Fixed body of a car's inside door handle, 30,000 a year, black with a grained frame. Datum: the controls' common axis (x 0, z 0); z into the cabin, y 0 mid-width.

- Door: trim face z 2.5, panel 4 mm, cut-out x −28 to 92, 60 wide, covered by 5. Hold behind the edge at −28; ST4.8 screw at x 53, y 6, seat z −16.7.
- Pull lever, fitted from behind: mid y −12.65, 19 wide, 7.5 mm stubs 28.9 over ends, the outer 1.6 of each cut flat 0.7 above the axis (level at mid-swing), grip underside z 11.5 with two fingers behind. Crank leans 21° toward −x and swings 42°; front flank 8.4 from its centre line.
- Lock rocker, fitted from the front: mid y 16.65, 17.8 wide, radius 22.3, 4.2 mm snap hub, ±17°.
- Return spring: 1.2 mm leg pushes toward +z at y −4.5, x 25.
- Loads: 250 N on the opened lever at 65 mm; 100 N on the rocker. −30 to 80 °C.

One moulding has to be frame, finger dish, two bearings and the stops. PC-ABS stays flat over the 140 mm frame and lets the snap fingers flex. The mould opens along z; one slide forms the gaps over the hooks, another the fingers.

The rim is hollow with 2 mm walls. The skirt slopes 14° and the well 3°, so the grain releases.

The lever's stubs sit in 7.8 mm half-round seats that open backwards, so a pull presses them home. V-shaped fingers in the bay walls snap behind the stub ends. A 4 mm rib stops the crank while the window's end stops the lever's back; this couple spares the seats.

The rocker snaps over a 4 mm bar and lands on two stop bars. Two ribs under the deck guide the spring's leg.

Two hooks reach 5.3 mm behind the panel. The screw foot is 3 mm thick with a 5.3 mm hole.

The model, in FreeCAD:

```python
"""Housing."""

import FreeCAD as App
import Part
from FreeCAD import Vector
from math import asin, copysign, cos, degrees, radians, sin, tan

WALL, DRAFT = 2, 0.75
GRAIN_DRAFT = 3  # for the etched grain of bezel and lever, which is drawn smooth
BEZEL_X, TRIM_Z, FACE_Z = (-41, 99), 2.5, 14.7
BEZEL_W, SIDE_BOW = 84, 4
BEZEL_R, SKIRT_SLOPE, EDGE_R = 10, 14, 3
WELL_X, WELL_R = (-25.5, 85), 4
WELL_W, DECK_Z = 52.4, 7.7  # sunk deck
UNDER_Z = DECK_Z - WALL
SIDE_Y = 27.8  # outer face of the side walls
END_X, BACK_Z, SEAM_X, SEAM_H = -27, -14, 11.6, 0.25
CUP_X, CUP_W = (28.5, 83), 2 * (SIDE_Y - WALL)  # smooth inside
DISH_Y = 6  # toward the far side, clear of the grip
DISH_AT, DISH_R = (54.5, DISH_Y, 19.5), 37
FOOT_AT, FOOT_D, FOOT_Z = (53, DISH_Y), 20, -16.7
FOOT_T, SCREW_HOLE = 3, 5.3  # clearance for an ISO 7049 ST4.8 tapping screw
HOOK_X, HOOK_Z, HOOK_R, HOOK_TOP, HOOK_BOTTOM = -31, -5, 2.3, -1.4, -10
HOOK_Y, HOOK_T = SIDE_Y - 1.1, 1.5
STUB_D, PLAY, SEAT_LIP, MOUTH_X = 7.5, 0.3, -0.9, 8
SEAT_R = (STUB_D + PLAY) / 2
TIP_IN, TIP_OUT = (1.5, -3.6), (4.2, -2.3)  # corners of a finger's tip, which props the stub
RELIEF_X, RELIEF_Z, RELIEF_W, RELIEF_R = 9.9, (-8.8, -0.1), 2, 1
SEAT_W, SEAT_RIB, CHEEK_T, CROWN_T = 3.5, 2, 1.6, 0.6  # the seat reaches SEAT_W into the bay
LEAD_IN = 1.3
BAR_D = 4
STOP_BAR_X, STOP_BAR_Z = (19.6, 22.5), -10
WIDTH = 18
ROCKER_W = 17
SHOULDER = 0.5
LEVER_LEAN = -21
FRONT = 8.4
GRIP_Z = 11.5
LEVER_T, SWING, LEVER_WINDOW, REST_X = 4.5, 42, (-10.6, 14.5), (77.5, 81.5)
STOP_SPAN, STOP_T = (10.5, 17.8), 4
ROCKER_R = 22.3
ROCK = 34
RIM, ROCKER_WINDOW = -0.5, (-ROCKER_R - 0.6, ROCKER_R + 0.6)
LEVER_BAY, ROCKER_BAY = WIDTH + 2 * (SHOULDER + SEAT_W) + PLAY, ROCKER_W + 2 * SHOULDER + PLAY
LEVER_MID, ROCKER_MID = (LEVER_BAY - CUP_W) / 2, (CUP_W - ROCKER_BAY) / 2
WIRE = 1.2
PITCH = 1.3
TURNS = 4
SPLAY = 4
SPRING_ROOM = 7.2
WRAP = TURNS * 360 + 90 + LEVER_LEAN - SPLAY
COIL_L = PITCH * WRAP / 360
PICKUP_X, PICKUP_LAND = 12, 0.5  # the deck's lip, which picks up the long leg as the lever goes in
FUNNEL_X, FUNNEL_MOUTH, FUNNEL_H = (16.5, 22), 5.4, 2  # two ribs under the deck, which centre that leg
LEVER_Y = LEVER_MID + LEVER_T - WIDTH / 2
SPRING_Y = LEVER_MID + WIDTH / 2 - SPRING_ROOM + COIL_L + WIRE / 2 + PLAY

UPRIGHT = App.Rotation(Vector(1, 0, 0), 90)  # stands a drawing up: its y becomes z, its z becomes -y


def polar(radius, angle):
    return radius * cos(radians(angle)), radius * sin(radians(angle))


def on_crank(lean, aside, along):
    """A point beside a line that hangs from the pivot at that lean."""
    (x0, y0), (x1, y1) = polar(aside, lean), polar(along, lean - 90)
    return x0 + x1, y0 + y1


def mirrored(*corners):
    """All corners of an outline, from those of its right half."""
    return corners + tuple((-x, *rest) for x, *rest in corners[::-1])


def outline(corners, grow=0, z=0):
    """A polygon of (x, y) or (x, y, corner radius), its sides moved outward by grow."""
    points = [Vector(corner[0], corner[1], z) for corner in corners]
    if sum(a.cross(b).z for a, b in zip(points, points[1:] + points[:1])) < 0:  # make it counter-clockwise
        corners, points = corners[::-1], points[::-1]
    bends = []
    for i, (corner, point) in enumerate(zip(corners, points)):
        before = (point - points[i - 1]).normalize()
        after = (points[(i + 1) % len(points)] - point).normalize()
        place = point + (before + after).cross(Vector(0, 0, 1)) * (grow / (1 + before.dot(after)))
        if len(corner) == 3:
            radius = corner[2] + copysign(1, before.cross(after).z) * grow
            half = before.getAngle(after) / 2
            reach = radius * tan(half)
            middle = place + (after - before).normalize() * (radius / cos(half) - radius)
            bends.append((place - before * reach, middle, place + after * reach))
        else:
            bends.append((place,))
    edges = []
    for bend, following in zip(bends, bends[1:] + bends[:1]):
        if len(bend) == 3:
            edges.append(Part.Arc(*bend).toShape())
        edges.append(Part.LineSegment(bend[-1], following[0]).toShape())
    return Part.Wire(edges)


def plan(xs, y, width, radius=0, grow=0):
    """The corners of a rectangle between two x, centred on y."""
    x0, x1 = min(xs) - grow, max(xs) + grow
    y0, y1 = y - width / 2 - grow, y + width / 2 + grow
    rounding = (radius + grow,) if radius else ()
    return [(x, y, *rounding) for x, y in ((x0, y0), (x1, y0), (x1, y1), (x0, y1))]


def drafted(corners, start, end, angle=DRAFT, true_at=None, plane="XY"):
    """The outline drawn along the plane's normal, narrowing from start to end; it has its own size at start, or further on at true_at."""
    slope = tan(radians(angle))
    grow = 0 if true_at is None else abs(true_at - start) * slope
    first = outline(corners, grow, start)
    last = outline(corners, grow - abs(end - start) * slope, end)
    solid = Part.makeLoft([first, last], True, True)
    if plane == "XZ":
        solid.Placement = App.Placement(Vector(0, 0, 0), UPRIGHT)
    return solid


def drafted_disc(diameter, at, start, end, angle=DRAFT, true_at=None):
    """The same for a circle, along z."""
    slope = tan(radians(angle))
    radius = diameter / 2 + (0 if true_at is None else abs(true_at - start) * slope)
    height = abs(end - start)
    return Part.makeCone(radius, radius - height * slope, height, Vector(at[0], at[1], start), Vector(0, 0, end - start))


def across(corners, y=0, width=BEZEL_W, grow=0):
    """A side view (x, z) drawn along y."""
    solid = Part.Face(outline(corners, grow)).extrude(Vector(0, 0, width))
    solid.Placement = App.Placement(Vector(0, y + width / 2, 0), UPRIGHT)
    return solid


def across_pair(corners, y=0, width=BEZEL_W):
    """The same, with its mirror image on the other side of the pivot."""
    return [across([(side * x, z) for x, z in corners], y, width) for side in (1, -1)]


def rod(diameter, at=(0, 0), y=0, width=BEZEL_W):
    """A round bar along y, at (x, z)."""
    bar = Part.makeCylinder(diameter / 2, width)
    bar.Placement = App.Placement(Vector(at[0], y + width / 2, at[1]), UPRIGHT)
    return bar


def bezel(inset=0):
    """The rim as a solid block, or what lies so far under its skin."""
    middle, length, y = sum(BEZEL_X) / 2, BEZEL_X[1] - BEZEL_X[0] - 2 * inset, BEZEL_W / 2 - inset
    bow_r = (length**2 / 4 + SIDE_BOW**2) / (2 * SIDE_BOW)
    corner_r = BEZEL_R - inset
    turn = degrees(asin((length / 2 - corner_r) / (bow_r - corner_r)))
    up = Vector(0, 0, 1)
    sections = []
    for z in (TRIM_Z, FACE_Z - inset):
        shrink = (z - TRIM_Z) * tan(radians(SKIRT_SLOPE))
        bow_centre = Vector(middle, bow_r - y, z)
        corner_centre = bow_centre + Vector(*polar(bow_r - corner_r, 270 + turn))
        # the near right corner, from the bowed side to the straight end
        a = bow_centre + Vector(*polar(bow_r - shrink, 270 + turn))
        b = corner_centre + Vector(*polar(corner_r - shrink, 315 + turn / 2))
        c = corner_centre + Vector(corner_r - shrink, 0, 0)
        far_a, far_b, far_c = (Vector(p.x, -p.y, z) for p in (a, b, c))
        half = [
            Part.Arc(Vector(2 * middle - a.x, a.y, z), Vector(middle, shrink - y, z), a).toShape(),
            Part.Arc(a, b, c).toShape(),
            Part.LineSegment(c, far_c).toShape(),
            Part.Arc(far_c, far_b, far_a).toShape(),
        ]
        sections.append(Part.Wire(half + [edge.rotated(Vector(middle, 0, z), up, 180) for edge in half]))
    rim = Part.makeLoft(sections, True, True)
    top = [edge for edge in rim.Edges if edge.BoundBox.ZMin > FACE_Z - inset - 0.1]
    return rim.makeChamfer(WALL / 2, top) if inset else rim.makeFillet(EDGE_R, top)


def well():
    """The opening in the bezel, down to the deck, with its rounded edge."""
    up, above = Vector(0, 0, 1), FACE_Z + 1
    radius, slope = EDGE_R / 2, radians(GRAIN_DRAFT)
    # half a section, seen from the axis of a corner
    z = FACE_Z - radius
    x = WELL_R + (z - DECK_Z) * tan(slope) + radius / cos(slope)
    low = Vector(x - radius * cos(slope), 0, z + radius * sin(slope))
    dx, dz = polar(radius, 135 - GRAIN_DRAFT / 2)
    high = Vector(x, 0, FACE_Z)
    rounding = Part.Arc(low, Vector(x + dx, 0, z + dz), high).toShape()
    rest = Part.makePolygon([high, Vector(x, 0, above), Vector(0, 0, above), Vector(0, 0, DECK_Z), Vector(WELL_R, 0, DECK_Z), low])
    section = Part.Face(Part.Wire([rounding] + rest.Edges))

    x0, x1, y = WELL_X[0] + WELL_R, WELL_X[1] - WELL_R, WELL_W / 2 - WELL_R
    corners = [Vector(x1, -y, 0), Vector(x1, y, 0), Vector(x0, y, 0), Vector(x0, -y, 0)]
    middle = Part.makeBox(x1 - x0, 2 * y, above - DECK_Z, Vector(x0, -y, DECK_Z))
    border = []
    for i, (start, end) in enumerate(zip(corners, corners[1:] + corners[:1])):
        side = section.rotated(Vector(0, 0, 0), up, 90 * i)
        border.append(side.translated(start).extrude(end - start))
        border.append(side.translated(end).revolve(end, up, 90))
    return middle.multiFuse(border).removeSplitter()


def side_view(inset=0):
    """The outline of the walls behind the deck, which the cup's floor follows."""
    side = [(END_X, BACK_Z + 0.7), (-SEAM_X, BACK_Z), (SEAM_X, BACK_Z), (35, -12.7, 5), (43, -6.5, 15), (49.5, FACE_Z), (END_X - 0.4, FACE_Z)]
    return across(side, grow=-inset)


def cup(grow=0):
    """The room for the fingers: a trough, a round dish and the screw's foot."""
    inset = WALL - grow
    floor = FOOT_Z + inset * FOOT_T / WALL
    dish = Part.makeSphere(DISH_R - inset)
    dish.Placement = App.Placement(Vector(*DISH_AT), UPRIGHT)
    return (
        dish
        .fuse(side_view(inset))
        .fuse(drafted_disc(FOOT_D - 2 * inset, FOOT_AT, FOOT_Z / 2, floor, GRAIN_DRAFT, floor))
        .common(drafted(plan(CUP_X, 0, CUP_W, grow=grow), DECK_Z - grow / 2, floor, true_at=UNDER_Z))
    )


def pivot_windows():
    """What the side slide takes out of both walls of the lever's bay: the V, the closed reliefs and room for the stubs' tails."""
    low, high = RELIEF_Z
    view = mirrored((SEAT_R, SEAT_LIP), (RELIEF_X, high, RELIEF_R), (RELIEF_X, low, RELIEF_R), (RELIEF_X - RELIEF_W, low, RELIEF_R), TIP_OUT, (TIP_IN[0], TIP_OUT[1]),
                    TIP_IN, (MOUTH_X, BACK_Z, 2), (SEAM_X, BACK_Z - 0.5), (SEAM_X, BACK_Z - 3))
    windows = drafted(view, SIDE_Y + 1, -LEVER_MID - LEVER_BAY / 2 - WALL - 0.5, 0.5, SIDE_Y, "XZ")
    # no higher than the slide can pass under the skirt
    width = LEVER_BAY + 2 * WALL + 1
    tail = rod(2 * SEAT_R, y=LEVER_MID, width=width).common(across(plan((-4, 4), TRIM_Z - 4, 8, 1.8), LEVER_MID, width))
    return windows.fuse(tail)


def lever_seats():
    """Beside each finger wall a cheek holds the journal and takes the side thrust. Two ribs tie it to the wall, which is thickened between them."""
    bottom = SEAT_LIP - 0.5
    seats = []
    for side in (-1, 1):
        wall = LEVER_MID + side * LEVER_BAY / 2
        seats.append(
            drafted(plan((-SEAM_X, SEAM_X), wall - side * (SEAT_W - CHEEK_T / 2), CHEEK_T), UNDER_Z, bottom)
            .fuse(drafted(plan((-SEAT_R, SEAT_R), wall, 2 * CROWN_T), UNDER_Z, 0))
            .fuse(drafted(plan((SEAT_R - 0.3, SEAT_R + SEAT_RIB), wall - side * (SEAT_W - WALL) / 2, SEAT_W), UNDER_Z, bottom))
            .fuse(drafted(plan((0.3 - SEAT_R, -SEAT_R - SEAT_RIB), wall - side * (SEAT_W - WALL) / 2, SEAT_W), UNDER_Z, bottom))
        )
    return seats[0].fuse(seats[1]).cut(rod(2 * SEAT_R))


def lead_ins():
    """Bevels on the bay's side of the fingers, up which the tails ride."""
    slope = (MOUTH_X - TIP_IN[0]) / (TIP_IN[1] - BACK_Z)
    vee = mirrored((TIP_IN[0] - slope, TIP_IN[1] + 1), (MOUTH_X + 2 * slope, BACK_Z - 2))
    near, far = (
        drafted(vee, face, face - side * WALL, 45, face - side * depth, "XZ")
        for side, depth, face in ((-1, LEAD_IN, -LEVER_MID + LEVER_BAY / 2), (1, LEAD_IN - 0.2, -LEVER_MID - LEVER_BAY / 2))
    )
    return near.fuse(far)


def rocker_bars(y=0, width=BEZEL_W):
    """Three bars across the rocker's bay, its pivot and two stops for its rim, and the flat lands on the walls above them."""
    x0, x1 = STOP_BAR_X
    z0, z1 = (RIM / cos(radians(ROCK / 2)) - x * tan(radians(ROCK / 2)) for x in STOP_BAR_X)
    stop = [(x0, z0), (x0 + 0.05, z0 - 0.8), (x1 - 0.9, STOP_BAR_Z), (x1 - 0.1, STOP_BAR_Z), (x1, z1)]  # cut away where the clip that ties the latch's rod to the rocker swings by
    bars = rod(BAR_D, y=y, width=width).multiFuse(across_pair(stop, y, width))
    land = [(x0 - 0.6, UNDER_Z), (x0, z0), (x1, z1), (x1 + 0.3, UNDER_Z)]
    lands = across(mirrored((BAR_D + 0.3, UNDER_Z), (BAR_D, 0)), y, width).multiFuse(across_pair(land, y, width)).cut(bars)
    return bars, lands


def openings():
    """What is open toward the face: two windows, the room over the rocker's bars and the screw hole."""
    # The open lever's back lands on the end of its window, which follows the lever's draft
    near, far = (LEVER_MID + side * (LEVER_BAY / 2 - SEAT_W) for side in (-1, 1))
    landing = [(LEVER_WINDOW[0] + abs(y - LEVER_Y) * tan(radians(GRAIN_DRAFT)), y) for y in (far, LEVER_Y, near)]
    rocker_window = plan(ROCKER_WINDOW, ROCKER_MID, ROCKER_BAY)
    holes = rocker_bars()[1].common(drafted(rocker_window, UNDER_Z, BACK_Z, 0.5))
    for window in ([*landing, (LEVER_WINDOW[1], near), (LEVER_WINDOW[1], far)], rocker_window):
        holes = holes.fuse(drafted(window, DECK_Z, UNDER_Z, true_at=UNDER_Z))
    return holes.fuse(drafted_disc(SCREW_HOLE, FOOT_AT, FOOT_Z + FOOT_T, FOOT_Z, true_at=FOOT_Z))


def leg_guide():
    """The spring's long leg comes in tip first: a bevelled lip at the window's end picks it up, and it slides along the deck into a funnel."""
    x0, x1 = FUNNEL_X
    mouth, throat, rib = FUNNEL_MOUTH / 2, (WIRE + PLAY) / 2, 0.6 * WALL
    lip = [(PICKUP_X, UNDER_Z), (x0, UNDER_Z), (LEVER_WINDOW[1] + 0.5, DECK_Z), (PICKUP_X, UNDER_Z + PICKUP_LAND)]
    guide = across(lip, SPRING_Y, FUNNEL_MOUTH + 2 * rib)
    for side in (-1, 1):
        wing = [(x, SPRING_Y + side * y) for x, y in ((x0, mouth), (x1, throat), (x1, throat + rib), (x0, mouth + rib))]
        guide = guide.fuse(drafted(wing, UNDER_Z, UNDER_Z - FUNNEL_H))
    return guide


def hook_gap():
    """The gap over a hook, which takes the trim panel."""
    x0, x1 = BEZEL_X[0] + 3, END_X + 0.5
    return across([(x0, TRIM_Z), (x0, HOOK_Z), (HOOK_X, HOOK_Z), (HOOK_X - 0.5, HOOK_Z + HOOK_R - 0.1), (x1, HOOK_TOP), (x1, TRIM_Z - 0.3)])


# The hook, with a rib that fills the rim above it
x0, x1 = BEZEL_X[0] + 1, END_X + 0.5
hook = (
    across([(x1, FACE_Z - 1.5), (x0 + 3, FACE_Z - 1.5), (x0, TRIM_Z), (x0 + WALL, TRIM_Z), (HOOK_X, HOOK_Z), (HOOK_X - 1.1, HOOK_Z - HOOK_R + 0.3), (x1, HOOK_BOTTOM)])
    .cut(hook_gap())
    .fuse(rod(2 * HOOK_R, (HOOK_X, HOOK_Z)))
)

lever_walls, rocker_walls = (
    drafted(plan((END_X - 1, CUP_X[0]), y, width + 2 * WALL), FACE_Z - WALL / 2, BACK_Z, true_at=UNDER_Z)
    .cut(drafted(plan((END_X - 2, CUP_X[0] + 1), y, width), BACK_Z, FACE_Z, true_at=UNDER_Z))
    for y, width in ((LEVER_MID, LEVER_BAY), (ROCKER_MID, ROCKER_BAY))
)
walls = lever_walls.fuse(rocker_walls)
for x in (-SEAM_X, SEAM_X):  # fine seams at the edges of the side slide
    walls = walls.fuse(drafted_disc(1, (x, 0.5 - SIDE_Y - SEAM_H), UNDER_Z, BACK_Z))
walls = walls.common(side_view()).cut(lead_ins())

tub = drafted(plan(WELL_X, 0, WELL_W, WELL_R, WALL), FACE_Z - WALL / 2, UNDER_Z, GRAIN_DRAFT, DECK_Z)  # the deck and the walls around the well
housing = bezel().cut(bezel(WALL)).fuse(tub).fuse(cup(WALL)).fuse(walls).fuse(lever_seats())
for side in (-1, 1):
    housing = housing.fuse(hook.common(drafted(plan(BEZEL_X, side * HOOK_Y, HOOK_T), FACE_Z, BACK_Z, 0.5, TRIM_Z)))
for bars in rocker_bars(ROCKER_MID, ROCKER_BAY + WALL):
    housing = housing.fuse(bars)
# A rib, out of sight under the grip, stops the lever's crank and runs out under the cup's floor
face = [on_crank(LEVER_LEAN + SWING, FRONT, along) for along in STOP_SPAN]
x0, x1 = face[0][0] - 0.15, CUP_X[0] - 1
stop = across([(x0, UNDER_Z), *face, (x1 + 2, BACK_Z - 0.3), (x1 + 8, BACK_Z + 1.8), (x1, UNDER_Z)])
housing = housing.fuse(stop.common(drafted(plan(BEZEL_X, LEVER_Y - STOP_T / 2, STOP_T), UNDER_Z, BACK_Z, 0.5)))
housing = housing.cut(well()).cut(cup()).cut(openings()).cut(pivot_windows())
housing = housing.fuse(leg_guide())
housing = housing.fuse(drafted(plan(REST_X, LEVER_Y - 1.5, 2.4), UNDER_Z, GRIP_Z, GRAIN_DRAFT, GRIP_Z))  # rest for the grip's tip

result = housing.removeSplitter()
Part.show(result)
```
